This is the upper shell of a 250 g walking robot, 20 a year, used indoors and lifted by hand. Datum: middle of the base plate's underside; x left, y rear, z up.

- The base plate, 55.6 x 58.6 x 4 mm with R5.8 corners, enters from below and needs a stop. Two M3 screws rise through it at (0, -24.5) and (3, 24.5), to z = 8.
- Battery leads loop up to z = 68.
- Front: a ranger with two cans, 16 mm across and 12 long, at x = ±13, z = 46.5, on a 45 x 20 mm board. The cans must look out past the face.
- Below it: a 47 x 14 x 1.6 mm board at z = 18, with eight 3 mm lamps at 4 mm pitch.
- Rear: a controller with 3.2 mm holes at (x, z) = (22.5, 64), (17.4, 12), (-10.6, 12) and (-25.8, 62.8).
- Top: a 46 x 35 mm breadboard, stuck on.
- Left: servo plugs, 7.6 x 2.5 mm, pass out at y = 10, z = 23.5.

At 20 a year a mould can't pay, so I print the shell in PLA, crown on the bed. Supports are then needed only under the crown's rounding and the eye collars. Bosses and ledge slope at 45 degrees and carry themselves.

The outside is 60 x 63 mm with 2 mm walls, which leaves 0.2 mm round the base plate. The plate stops against a 1.2 mm ledge at z = 4. The roof's underside is at z = 70, clear of the leads. The lower edge is rounded R4.5; I end the wall at z = 1.3, because the rounding would leave no wall below about 0.8.

The eye bores are 16.3 mm and centre the cans. Ribs carry the ranger's board, and a nest with 0.2 mm play centres the lamp board behind eight 3.1 mm holes. Five bosses take brass M3 inserts: two for the base and three for the controller. Its fourth hole falls on the R8 corner, so I leave it free. The side hole is 9.5 mm, since a plug measures 8.0 across its corners.

CAD program (CadQuery, mm):

```python
"""Head."""

import math
import cadquery as cq

PLAY = 0.2  # a printed piece round what it takes
LEAD_IN = 0.4  # chamfer where a piece or a wire goes in
ON_FLOOR = (True, True, False)
HEAD_W, HEAD_D, HEAD_H = 60, 63, 72
HEAD_CORNER, CROWN_EDGE, RIM_EDGE = 8, 5.5, 4.5
RIM_LIFT = 1.3  # the wall ends this far up, before its rounding runs out to a knife edge
WALL = 2
FACE_Y = -HEAD_D / 2
EYE_PITCH, EYE_Z, EYE_BORE = 26, 46.5, 16.3
COLLAR_ROOT, COLLAR_TIP, COLLAR_H = 18.5, 17.8, 3.2
MOUTH_COUNT, MOUTH_PITCH, MOUTH_Z, MOUTH_HOLE = 8, 4, 18, 3.1
MOUTH_XS = [(k - (MOUTH_COUNT - 1) / 2) * MOUTH_PITCH for k in range(MOUTH_COUNT)]
SIDE_HOLE, SIDE_Y, SIDE_Z = 9.5, 10, 23.5
LEDGE = 1.2  # the base stops against it
RIM_LEAD, EYE_LEAD = 0.3, 0.8  # lead-ins for the base and the cans
RIB_X, RIB_T = 22.1, 1.6  # ranger and mouth board lie on two ribs
NEST_RIM = 2.6  # round the mouth board's nest
BOSS_W, BOSS_DEPTH = 8, 4.8  # for the inserts; the depth is that of the controller's bosses
INSERT_D, INSERT_L = 4, 4  # heat-set, M3
HEAD_SCREWS = [(0, -24.5), (3, 24.5)]  # from below, where a driver passes between the feet; the offset lets the head fit one way only
BASE_T = 4
RANGER_H = 20
BOARD_T = 1.6
CAN_H = 12
CAN_PROUD = 4.5
RANGER_Y = FACE_Y - CAN_PROUD + CAN_H
MOUTH_BOARD_W = 47
MOUTH_BOARD_H = 14
LED_H = 5.2
LED_SUNK = 1.5
MOUTH_BOARD_Y = FACE_Y + LED_SUNK + LED_H
UNO_HOLES = [(14, 2.5), (66, 7.6), (66, 35.6), (15.2, 50.8)]
UNO_X = 25
UNO_TOP = 78
UNO_SCREWS = [(UNO_X - y, UNO_TOP - x) for x, y in UNO_HOLES[:3]]  # the fourth hole lies beyond the flat of the wall


def nest(floor, length, width, depth):
    """The room that centres a board: its floor has the board's size, and its sides open at 45 degrees as a lead-in."""
    return (
        cq.Workplane(floor)
        .rect(length + 2 * PLAY, width + 2 * PLAY)
        .workplane(offset=depth)
        .rect(length + 2 * (PLAY + depth), width + 2 * (PLAY + depth))
        .loft()
    )


inner_w, inner_d, inner_r, roof = HEAD_W - 2 * WALL, HEAD_D - 2 * WALL, HEAD_CORNER - WALL, HEAD_H - WALL
face = cq.Plane.named("XZ", origin=(0, FACE_Y, 0))
back = cq.Plane.named("XZ", origin=(0, HEAD_D / 2, 0))
eyes = [(-EYE_PITCH / 2, EYE_Z), (EYE_PITCH / 2, EYE_Z)]

# the inside
room = (
    cq.Workplane("XY", origin=(0, 0, BASE_T + 0.5))
    .box(inner_w, inner_d, roof - BASE_T - 0.5, centered=ON_FLOOR)
    .edges("|Z").fillet(inner_r)
    .faces(">Z").edges().fillet(CROWN_EDGE - WALL)
    .faces("<Z").edges().chamfer(LEDGE)  # leaves the ledge
    .faces("<Z").wires().toPending().extrude(-0.5)
)
room = room.union(
    cq.Workplane("XY").box(inner_w, inner_d, BASE_T, centered=ON_FLOOR).edges("|Z").fillet(inner_r)
)
rim = cq.Sketch().rect(inner_w + 2 * RIM_LEAD, inner_d + 2 * RIM_LEAD).vertices().fillet(inner_r + RIM_LEAD)
room = room.union(  # lead-in at the rim
    cq.Workplane("XY", origin=(0, 0, RIM_LIFT)).placeSketch(rim).extrude(RIM_LEAD, taper=45)
)
room = room.union(  # lead-ins at the eyes
    cq.Workplane(face).workplane(offset=-WALL)
    .pushPoints(eyes).circle(EYE_BORE / 2 + EYE_LEAD).extrude(EYE_LEAD, taper=45)
)

step, low = EYE_Z - RANGER_H / 2, MOUTH_Z - MOUTH_BOARD_H / 2
for x in (-RIB_X, RIB_X):  # ribs
    room = room.cut(
        cq.Workplane("YZ", origin=(x, 0, 0))
        .polyline([(FACE_Y, low), (MOUTH_BOARD_Y, low), (MOUTH_BOARD_Y, step), (RANGER_Y, step), (RANGER_Y, HEAD_H), (FACE_Y, HEAD_H)])
        .close()
        .extrude(RIB_T / 2, both=True)
    )

brow, reach, high = MOUTH_BOARD_Y + BOARD_T, MOUTH_BOARD_Y + BOARD_T - FACE_Y, low + MOUTH_BOARD_H + NEST_RIM
for side in (-1, 1):  # corner blocks, with a nest for the mouth board's ends
    room = room.cut(
        cq.Workplane("YZ", origin=(side * (RIB_X - RIB_T / 2), 0, 0))
        .polyline([(FACE_Y, low - NEST_RIM), (brow, low - NEST_RIM), (brow, high), (FACE_Y, high + reach)])
        .close()
        .extrude(side * HEAD_CORNER)
    )
room = room.union(
    nest(cq.Plane((0, MOUTH_BOARD_Y, MOUTH_Z), (1, 0, 0), (0, 1, 0)), MOUTH_BOARD_W, MOUTH_BOARD_H, BOARD_T)
)

for x, y in HEAD_SCREWS:  # bosses that stand on the base and slope up to the wall
    root, tip, nose = math.copysign(HEAD_D / 2, y), y - math.copysign(BOSS_W / 2, y), BASE_T + INSERT_L - (BOSS_W - INSERT_D) / 2
    room = room.cut(
        cq.Workplane("YZ", origin=(x, 0, 0))
        .polyline([(root, BASE_T), (tip, BASE_T), (tip, nose), (root, nose + abs(root - tip))])
        .close()
        .extrude(BOSS_W / 2, both=True)
    )
room = room.union(
    cq.Workplane("XY", origin=(0, 0, BASE_T))
    .pushPoints(HEAD_SCREWS).circle(INSERT_D / 2).extrude(INSERT_L + INSERT_D + 1)
)

root, tip = HEAD_D / 2, HEAD_D / 2 - BOSS_DEPTH
for x, z in UNO_SCREWS:  # bosses that slope up to the wall
    room = room.cut(
        cq.Workplane("YZ", origin=(x, 0, 0))
        .polyline([(root, z - BOSS_W / 2), (tip, z - BOSS_W / 2), (tip, z + BOSS_W / 2), (root, z + BOSS_W / 2 + BOSS_DEPTH)])
        .close()
        .extrude(BOSS_W / 2, both=True)
    )

head = (
    cq.Workplane("XY")
    .box(HEAD_W, HEAD_D, HEAD_H, centered=ON_FLOOR)
    .edges("|Z").fillet(HEAD_CORNER)
    .faces(">Z").edges().fillet(CROWN_EDGE)
    .faces("<Z").edges().fillet(RIM_EDGE)
    .cut(cq.Workplane("XY").box(HEAD_W, HEAD_D, 2 * RIM_LIFT))
    .cut(room)
)
collar_taper = math.degrees(math.atan2((COLLAR_ROOT - COLLAR_TIP) / 2, COLLAR_H))
head = head.union(
    cq.Workplane(face).pushPoints(eyes).circle(COLLAR_ROOT / 2).extrude(COLLAR_H, taper=collar_taper)
)
head = head.cut(
    cq.Workplane(face).workplane(offset=COLLAR_H)
    .pushPoints(eyes).circle(EYE_BORE / 2).extrude(-COLLAR_H - WALL)
)
head = head.cut(
    cq.Workplane(face).pushPoints([(x, MOUTH_Z) for x in MOUTH_XS]).circle(MOUTH_HOLE / 2).extrude(-WALL)
)
head = head.cut(
    cq.Workplane("YZ", origin=(HEAD_W / 2, 0, 0))
    .center(SIDE_Y, SIDE_Z).circle(SIDE_HOLE / 2).extrude(-WALL)
)
head = head.edges(
    cq.selectors.BoxSelector(
        (HEAD_W / 2 - WALL - 1, SIDE_Y - 1, SIDE_Z - 1),
        (HEAD_W / 2 + 1, SIDE_Y + 1, SIDE_Z + 1),
    )
).chamfer(LEAD_IN)
head = head.cut(
    cq.Workplane(back).pushPoints(UNO_SCREWS).circle(INSERT_D / 2).extrude(BOSS_DEPTH)
)

result = head
```
